- Conductor of a two-pole induction rotor: bars joined by a ring at each end. It should also stir the air round the stator's coil ends.
- Rotor core: 66.4 mm diameter, 90 mm long, with 16 closed slots of 66 mm², 18.5 to 32.3 mm from the axis, twisted by 20 degrees.
- Shaft: 26 mm diameter beside the core.
- The rotor is slid in through a 67 mm bore. Fixed bearing hubs stand 22 mm from each end of the core.
- Balancing: plain washers, 4.3 x 9 x 0.8 mm, to be attached at either end wherever the rotor is light.
- Slip at full load: under 300 rpm of 3,600.
- The foundry pours ordinary casting alloys, not pure aluminium.
- 20,000 a year.

Casting the cage into the core fills the twisted slots and joins bars and rings in one step. Of the ordinary alloys A356 pours well and conducts at about 40 % of copper. Pure aluminium would slip less, so I make up for the alloy with section.

With two poles and sixteen bars, a ring carries 1 / (2 sin 11.25°) = 2.56 times a bar's current. To match the bars it needs 66 x 2.56 = 170 mm². Mine is 13 mm thick, from 17 to 32.7 mm radius, about 200 mm². It clears the shaft by 4 mm, and passes the 67 mm bore. Estimated slip is 160 rpm.

Eight blades, 6 mm high, stand on each ring and stir the air. Ring and blades take 19 of the 22 mm.

Between the blades stand eight pegs, 4 mm thick and 5 high, with draft like the rest. A washer goes over a peg, which is then peened flat. One peg at each end is shown with its head formed.

The part in CadQuery (millimetres):

```python
"""Cage."""

from math import atan, degrees, radians, tan
import cadquery as cq

DRAFT = 1.5
SLOPE = tan(radians(DRAFT))
CORE_L = 90
STATOR_BORE_R = 33.5
AIR_GAP = 0.3
SLOTS = 18
BARS, SKEW, ROTOR_R = 16, 360 / SLOTS, STATOR_BORE_R - AIR_GAP
RING_T, RING_IN, RING_OUT, WAFTER_H, PEG_H, WEIGHT_T = 13, 17, 32.7, 6, 5, 0.8
RING_R = (RING_IN + RING_OUT) / 2
HEADS = (180, 0)


def rotor_bars():
    """Pear-shaped bars in closed slots, skewed by one stator slot"""
    bar = (
        cq.Workplane("XY", origin=(0, 0, -CORE_L / 2))
        .moveTo(28.8, -3.35)
        .threePointArc((ROTOR_R - 0.9, 0), (28.8, 3.35))
        .lineTo(19.8, 1.6)
        .threePointArc((18.5, 0), (19.8, -1.6))
        .close()
        .twistExtrude(CORE_L, SKEW)
    )
    return [bar.rotate((0, 0, 0), (0, 0, 1), k * 360 / BARS) for k in range(BARS)]


def cage_casting():
    """Bars and rings are sized for A356, 40 % IACS: 6.5 ohm referred, 3,440 rpm at full load. The pegs take balance washers"""
    ring = (
        cq.Workplane("XZ")
        .polyline([(RING_IN, 0), (RING_OUT, 0), (RING_OUT - 0.2, RING_T), (RING_IN + 0.4, RING_T)])
        .close()
        .revolve(360, (0, 0), (0, 1))
        .faces(">Z")
        .edges()
        .fillet(0.8)
    )
    grow = WAFTER_H * SLOPE
    wafters = (
        cq.Workplane("XY", origin=(0, 0, RING_T))
        .polarArray(RING_R, 0, 360, 8)
        .rect(11 + 2 * grow, 3 + 2 * grow)
        .extrude(WAFTER_H, taper=DRAFT)
    )
    pegs = (
        cq.Workplane("XY", origin=(0, 0, RING_T))
        .polarArray(RING_R, 22.5, 360, 8)
        .circle(2)
        .extrude(PEG_H, taper=degrees(atan((2 - 1.8) / PEG_H)))
    )
    ring = ring.union(wafters).union(pegs).translate((0, 0, CORE_L / 2))

    cage = ring.rotate((0, 0, 0), (1, 0, 0), 180)
    for bar in rotor_bars():
        cage = cage.union(bar)
    return cage.union(ring)


# a peg at each end, wherever the balancing machine finds the rotor light
weighted = cq.Workplane("XY", origin=(0, 0, CORE_L / 2 + RING_T + WEIGHT_T)).polarArray(RING_R, 22.5, 360, 1)
peg_end = weighted.circle(3).extrude(PEG_H, combine=False)
peened = weighted.circle(2.75).extrude(2, combine=False)  # the peg, peened over its washer

cage = cage_casting()
for turn in HEADS:
    cage = cage.cut(peg_end.rotate((0, 0, 0), (1, 0, 0), turn))
    cage = cage.union(peened.rotate((0, 0, 0), (1, 0, 0), turn))

result = cage
```
